One sounding bar of a four-note floor xylophone, struck from above by a sprung beater. Datum: the middle of the bar's back end, at its underside.
- Ring freely near 1.9 kHz.
- Lie by its own weight on felt strips centred 33.2 and 114.8 mm ahead of the datum.
- At 19 mm, a fixed 8 mm spacer rises to 5 mm above the underside. It carries a 15 mm washer and a screw head that reaches 9.5 mm. A loose felt washer, 18.6 mm across and 2 thick, sits round the spacer.
- At 114.8 mm, a 3 mm pin rises 5 mm above the underside; felt sleeves it to 9.1 mm across for the first 3 mm.
- The beater's tip swings at 141.3 mm radius about a cross axis 64 mm ahead and 147.25 mm up. It wants about 2 mm of overlap.
- Neighbouring bars' edges lie 54.9 mm from the centreline.
- Dry indoor use; one needed.

A free bar's nodes lie 0.224 of its length from each end. Supports 81.6 mm apart therefore ask for 81.6 / 0.552 = 148 mm. Steel flat bar of 76.2 x 7.94 mm then rings at 1.03 x t/L² x √(E/ρ), about 1.9 kHz, and its top lies 139.3 mm below the beater's axis, which gives the 2 mm overlap. At 0.7 kg it stays down on its felts.

The bar is sawn to length and drilled. An 11 mm hole clears the spacer by 1.5 mm all round. Above it a 19 mm well, 5.5 deep, takes the felt washer, which centres the bar, and leaves 0.6 mm of air under the steel washer, so nothing clamps the bar.

The pin's hole is blind, 9.5 mm wide and 4 deep before the drill's point, so the struck face stays whole; about 1 mm is left over the point. Its mouth is countersunk to let the felt in. The top front edge is rounded to 2 mm. The bar is blackened, since paint would dull it.

CAD program (CadQuery, mm):

```python
"""Key two."""

import math
import cadquery as cq

EASE = 1
KEY_W = 76.2
KEY_T = 7.94
KEY_LENGTHS = (186, 148, 108, 82)
KEY_HOLE, KEY_HOLE_BACK, KEY_NOSE = 11, 19, 2  # the top front edge is rounded as on the 82 mm bar, where the beater lands on it
KEY_WELL_D, KEY_WELL_DEPTH = 19, 5.5  # sinks the screw clear of the beaters; its felt keeps the key off the washer
NODE = 0.224  # a free bar's node, as a share of its length
KEY_PIN_HOLE = 9.5
KEY_PIN_DEPTH = 4
KEY_PIN_SINK = 10.3
DRILL_POINT = math.tan(math.radians(90 - 118 / 2))


def pin_hole(at, d, depth, sink):
    """The hole's cutter, with its countersink and the drill's point."""
    r = d / 2
    return (
        cq.Workplane("XZ", origin=at)
        .polyline([
            (0, 0),
            (sink / 2, 0),
            (r, sink / 2 - r),
            (r, depth),
            (0, depth + r * DRILL_POINT),
        ])
        .close()
        .revolve(360, (0, 0), (0, 1))
    )


length = KEY_LENGTHS[1]

bar = (
    cq.Workplane("XZ", origin=(0, 0, KEY_T / 2))
    .rect(KEY_W, KEY_T)
    .extrude(length)
    .edges("|Y")
    .fillet(EASE)
    .copyWorkplane(cq.Workplane("XY", origin=(0, 0, KEY_T)))
    .pushPoints([(0, -KEY_HOLE_BACK)])
    .cboreHole(KEY_HOLE, KEY_WELL_D, KEY_WELL_DEPTH)
)

bend = KEY_NOSE * math.sqrt(0.5)
nose = (
    cq.Workplane("YZ", origin=(0, KEY_NOSE - length, KEY_T - KEY_NOSE))
    .moveTo(-KEY_NOSE, 0)
    .lineTo(-KEY_NOSE, KEY_NOSE)
    .lineTo(0, KEY_NOSE)
    .threePointArc((-bend, bend), (-KEY_NOSE, 0))
    .close()
    .extrude(KEY_W, both=True)
)

result = bar.cut(nose).cut(
    pin_hole((0, -(1 - NODE) * length, 0), KEY_PIN_HOLE, KEY_PIN_DEPTH, KEY_PIN_SINK)
)
```
